This is the floor of a drone's rear electrics bay. The datum is the middle of a cross member's underside: x sideways, y aft, z up, in mm. The member is 68 wide, with M5 threads at x ±70. A cover's skirt, 2.5 thick and leaning in 1.2 degrees, comes down to z +23, with outside corners at x, y = (200, 49), (200, 118), (181, 138), (120, 138) and (74, 164), both sides alike. The cover's screw bosses end at (±165, 97, 63) and (±40, 136, 61). A 150 x 56 board lies at z -6, centred at y 72, on screws at ±70 and ±23 from its middle. Two bus bars lie at z +13, centred at (±76, 115), with screws 108 apart; their nuts take 12 N m. Leg sockets fill x 131 to 200, up to y 38, below the datum. Beams fill x 176 to 201, up to y 46, above it, both sides alike. A sealed receiver, 44 x 56, is stuck to the floor at x, y = (115, 80), and a radar's lead leaves through a grommet in a 14 mm hole at (-115, 70). Spray gets in, and the frame slopes 11.5 degrees down forward. 1,000 a year.

Water will get in, so the tray sheds it and lifts the board and the bars above it. The receiver is sealed and stays on the floor, between ribs. It is one ASA moulding, which stands sun, with a 2.5 mm floor and 2.9 mm walls.

The walls stand 0.5 mm inside the cover's skirt at its edge and 0.3 mm at their own top, and reach 5 mm up into it, so drips from the cover fall outside. Ribs 5.5 to 6 mm high stiffen the floor and split it into cells. Each cell has a 3 mm drain at its forward end, where the slope sends the water.

The board stands on four pillars, 8.5 mm above the floor, and the bars on four taller ones of 27.5 mm. Tightening a nut pushes a bar's pillars sideways with 12 / 0.108 = 111 N each, so webs tie them to the floor and the rear wall. Four hollow towers meet the cover's bosses, and their screws go in from below. Deep ribs bear on the cross member beside two sleeved bolt holes. The corners are notched round the leg sockets.

The part in FreeCAD (millimetres):

```python
"""Tail tray. The origin is the frame's middle; the brief's datum lies at (0, 288, -35) here."""

import math
import FreeCAD as App
import Part
from FreeCAD import Vector

Z = Vector(0, 0, 1)
SIDES = (1, -1)  # left, right


def tan(degrees):
    return math.tan(math.radians(degrees))


def oblong(x0, x1, y0, y1):
    return [(x0, y0), (x1, y0), (x1, y1), (x0, y1)]


def both(half):
    """A whole outline or pattern from its +x half."""
    return [*half, *((-x, y) for x, y in reversed(half))]


BEAM_OUT = 201
BEAM_W = 25
BEAM_H = 70
BEAM_IN = BEAM_OUT - BEAM_W
DECK = BEAM_H / 2
CROSS_Y = 288
CROSS_W = 68
TRAY_BOLT_X, TRAY_SLEEVE = 70, (8, 5.3)  # the screws bear on sleeves, not on the plastic
GROMMET_D = 14
LEG_SEAT = -DECK
COVER_WALL = 2.5
COVER_R = 7
RIM_Z = -12
TRAY_Z = -52
COVER_GAP = 0.3
COVER_COVE, RIB_COVE = 1.3, 0.8  # in the inside corners of covers and trays, half the wall; and at the roots of ribs
NOTCH_LEAN = 3  # cavity and core shut on each other along a notch's sides, so these lean
TRAY_SET, TRAY_TOP, DRAIN_D = 3, RIM_Z + 5, 3  # from the outside of the cover's skirt in to the tray's wall; the wall's top, 5 above the skirt's edge; the drains
TAIL_PLAN = [(84, 319), (84, 255), (141, 255), (141, 188), (200, 188), (200, 406), (181, 426), (120, 426), (74, 452)]
TAIL_TRAY_PLAN = [(115, 255), (115, 331), (200, 331), *TAIL_PLAN[5:]]
TAIL_TRAY_FLOOR = [(114, 256), (114, 332), (199, 332), (199, 403), (179, 424), (119, 424), (73, 448)]
TAIL_TOWERS = [(165, 385, 28), (40, 424, 26)]
TOWER_D = 13
TOWER_DRAFT = 2.5
RIB_T = 1.5
RIB_H = 6
TAIL_RIBS = ([90, 140], [398])
TAIL_KEELS = [(20, 329), (TRAY_BOLT_X, 329)]
KEEL_T = 2
TAIL_DRAINS = [(0, 265), (45, 265), (80, 265), (100, 265), (165, 341), (0, 402), (60, 402), (115, 402), (136.5, 402), (165, 402)]
TAIL_GROMMET = (-115, 358)
BAR_X = 76
BAR_Y = 403
BAR_Z = -22
BAR_SCREW = 54
BAR_WEB_Y, BAR_WEB_TOP = 397, BAR_Z - 3.5  # webs tie the pillars to the floor and the rear wall, against 12 N m on the nuts
BOARD_PILLAR, BAR_PILLAR = (6, 2.2), (8, 2.7)  # diameter and core hole
POWER_AT = (0, 360, -41)
POWER_BOLTS = both([(70, 23), (70, -23)])
TRAY_FLOOR = TRAY_Z + COVER_WALL


def neighbours(points):
    return zip([points[-1], *points[:-1]], points, [*points[1:], points[0]])


def anticlockwise(points):
    return list(points) if sum(p[0] * q[1] - p[1] * q[0] for _, p, q in neighbours(points)) > 0 else list(points)[::-1]


def inset(points, by):
    """The outline with every side moved inward."""
    out = []
    for a, p, b in neighbours([Vector(x, y, 0) for x, y in anticlockwise(points)]):
        m, n = Z.cross((p - a).normalize()), Z.cross((b - p).normalize())
        q = p + (m + n) * (by / (1 + m.dot(n)))
        out.append((q.x, q.y))
    return out


def outline(points, radius=0, by=0, z=0, hollows=False):
    """A wire at height z with rounded outer corners, moved inward by so much; hollows: the inner corners too."""
    corners = []
    for a, p, b in neighbours([Vector(x, y, z) for x, y in inset(points, by)]):
        outer = (p - a).cross(b - p).z > 0
        size = (radius and max(radius - by, 0.8)) if outer else (hollows and radius + by)
        if size:
            u, v = (a - p).normalize(), (b - p).normalize()
            half = u.getAngle(v) / 2
            reach = size / math.tan(half)
            middle = p + (u + v).normalize() * (size / math.sin(half) - size)
            corners.append((p + u * reach, middle, p + v * reach))
        else:
            corners.append((p,))
    edges = []
    for _, corner, following in neighbours(corners):
        if len(corner) == 3:
            edges.append(Part.Arc(*corner).toShape())
        edges.append(Part.LineSegment(corner[-1], following[0]).toShape())
    return Part.Wire(edges)


def drafted(points, z0, z1, draft):
    """A prism that narrows from z0 to z1."""
    return Part.makeLoft([outline(points, z=z0), outline(points, by=abs(z1 - z0) * tan(draft), z=z1)], True, True)


def edges_at(shape, z):
    """The edges that lie at height z."""
    return [e for e in shape.Edges if all(abs(v.Z - z) < 1e-3 for v in e.Vertexes)]


def post(x, y, d, z0, z1, draft=1):
    """A round boss, d across at z1 and wider toward z0."""
    wide, high = d / 2 + abs(z1 - z0) * tan(draft), abs(z1 - z0)
    low, top = (wide, d / 2) if z1 > z0 else (d / 2, wide)
    cone = Part.makeCone(low, top, high, Vector(x, y, min(z0, z1)))
    cone.rotate(Vector(x, y, 0), Z, 90)  # the seam goes in line with the keels and webs
    return cone


def rod(x, y, d, z0, z1):
    return Part.makeCylinder(d / 2, abs(z1 - z0), Vector(x, y, min(z0, z1)))


def brick(x0, x1, y0, y1, z0, z1):
    return Part.makeBox(abs(x1 - x0), abs(y1 - y0), abs(z1 - z0), Vector(min(x0, x1), min(y0, y1), min(z0, z1)))


def spots_of(towers):
    return [(s * x, y, top) for x, y, top in towers for s in SIDES]


def tray_body(plan, floor, by=0):
    """A tray's outside, or with by the room in it."""
    rows = ((floor, TRAY_Z, 0), (plan, RIM_Z, 0.1), (plan, TRAY_TOP, 0))
    body = Part.makeLoft([outline(inset(both(points), TRAY_SET + lean), COVER_R - TRAY_SET + 1, by * 1.15, z, hollows=True) for points, z, lean in rows], True, True)
    if by:
        body = body.common(brick(-250, 250, 200, 500, TRAY_Z + by, TRAY_TOP + 10))
    return body.makeFillet(COVER_COVE + COVER_WALL - by, edges_at(body, TRAY_Z + by))


def tray_notch():
    """Where the tray passes under the cross member."""
    reach = CROSS_Y + CROSS_W / 2 + COVER_GAP
    return drafted(oblong(-BEAM_IN, BEAM_IN, -reach, reach), LEG_SEAT, TRAY_TOP + 1, -NOTCH_LEAN)


def floor_rib(plan, top, draft):
    """A rib with a cove round its root, on a strip of a tray's floor."""
    strip = Part.Face(outline(plan, by=-RIB_COVE - 0.1, z=TRAY_FLOOR)).extrude(Vector(0, 0, -1))
    rib = strip.fuse(drafted(plan, TRAY_FLOOR - 1, top, draft)).removeSplitter()
    face = [f for f in rib.Faces if abs(f.CenterOfMass.z - TRAY_FLOOR) < 1e-3][0]
    root = [e for w in face.Wires if not w.isSame(face.OuterWire) for e in w.Edges]
    return rib.makeFillet(RIB_COVE, root)


POWER_PILLARS = [(POWER_AT[0] + x, POWER_AT[1] + y, POWER_AT[2], *BOARD_PILLAR) for x, y in POWER_BOLTS]
BAR_PILLARS = [(s * BAR_X + t * BAR_SCREW, BAR_Y, BAR_Z, *BAR_PILLAR) for s in SIDES for t in SIDES]


def drains(half):
    return [(x, y, DRAIN_D) for x, y in sorted(set(both(half)))]


plan = TAIL_TRAY_PLAN
floor = TAIL_TRAY_FLOOR
towers = TAIL_TOWERS
ribs = TAIL_RIBS
keels = TAIL_KEELS
pillars = POWER_PILLARS + BAR_PILLARS
holes = [(*TAIL_GROMMET, GROMMET_D), *drains(TAIL_DRAINS)]
webs = [x for x, *_ in BAR_PILLARS]

inside = TRAY_FLOOR
bolts = both([(TRAY_BOLT_X, CROSS_Y)])

pieces = []
for x in ribs[0]:
    pieces += [floor_rib(oblong(s * x - RIB_T / 2, s * x + RIB_T / 2, 250, 480), inside + RIB_H, 1) for s in SIDES]
for y in ribs[1]:
    pieces.append(floor_rib(oblong(-210, 210, y - RIB_T / 2, y + RIB_T / 2), inside + RIB_H - 0.5, 1))
for x, y in both(keels):
    pieces.append(floor_rib(oblong(x - KEEL_T / 2, x + KEEL_T / 2, 250, y), LEG_SEAT, 0.7))
for x in webs:
    pieces.append(floor_rib(oblong(x - KEEL_T / 2 - 0.2, x + KEEL_T / 2 + 0.2, BAR_WEB_Y, 480), BAR_WEB_TOP, 0.7))
for x, y in bolts:
    pieces.append(post(x, y, TRAY_SLEEVE[0] + 5, inside - 1, LEG_SEAT, 1))
fittings = pieces[0]
for piece in pieces[1:]:
    fittings = fittings.fuse(piece)
fittings = fittings.removeSplitter().common(tray_body(plan, floor, COVER_WALL / 2))

part = tray_body(plan, floor)
for s in SIDES:  # a ledge shuts the gap to the cross member, over the leg's socket
    part = part.fuse(brick(s * (plan[1][0] - TRAY_SET - 1), s * (BEAM_IN - 0.5), CROSS_Y, plan[1][1] + TRAY_SET + 1, TRAY_TOP - COVER_WALL, TRAY_TOP))
part = part.removeSplitter()
# where the ledges meet the walls
roots = [e for e in edges_at(part, TRAY_TOP - COVER_WALL) if e.CenterOfMass.y > CROSS_Y + 1 and abs(e.CenterOfMass.x) < BEAM_IN - 1]
part = part.makeFillet(COVER_COVE, roots)
part = part.cut(tray_body(plan, floor, COVER_WALL))
part = part.cut(tray_notch())

# the towers, and the wells under them
part = part.fuse([post(x, y, TOWER_D, inside - 1, top, TOWER_DRAFT) for x, y, top in spots_of(towers)])
part = part.cut([post(x, y, TOWER_D - 2 * COVER_WALL, TRAY_Z - 1, top - COVER_WALL, TOWER_DRAFT) for x, y, top in spots_of(towers)])
for z, radius in ((inside, COVER_COVE), (TRAY_Z, COVER_COVE + COVER_WALL)):
    feet = [e for e in part.Edges if isinstance(e.Curve, Part.Circle) and any((e.Curve.Center - Vector(x, y, z)).Length < 0.1 for x, y, _ in spots_of(towers))]
    part = part.makeFillet(radius, feet)

part = part.fuse(fittings)
part = part.fuse([post(x, y, d, inside - 1, top, 0.7) for x, y, top, d, _ in pillars])
part = part.removeSplitter()

part = part.cut([rod(x, y, 3.8, top - COVER_WALL, top) for x, y, top in spots_of(towers)])
part = part.cut([post(x, y, core, top, max(top - 24, TRAY_Z + 2), 0.5) for x, y, top, _, core in pillars])
part = part.cut([post(x, y, TRAY_SLEEVE[0] + 0.05, LEG_SEAT, TRAY_Z, 0.5) for x, y in bolts])
part = part.cut([rod(x, y, d, TRAY_Z, inside) for x, y, d in holes])

result = part
Part.show(result)
```
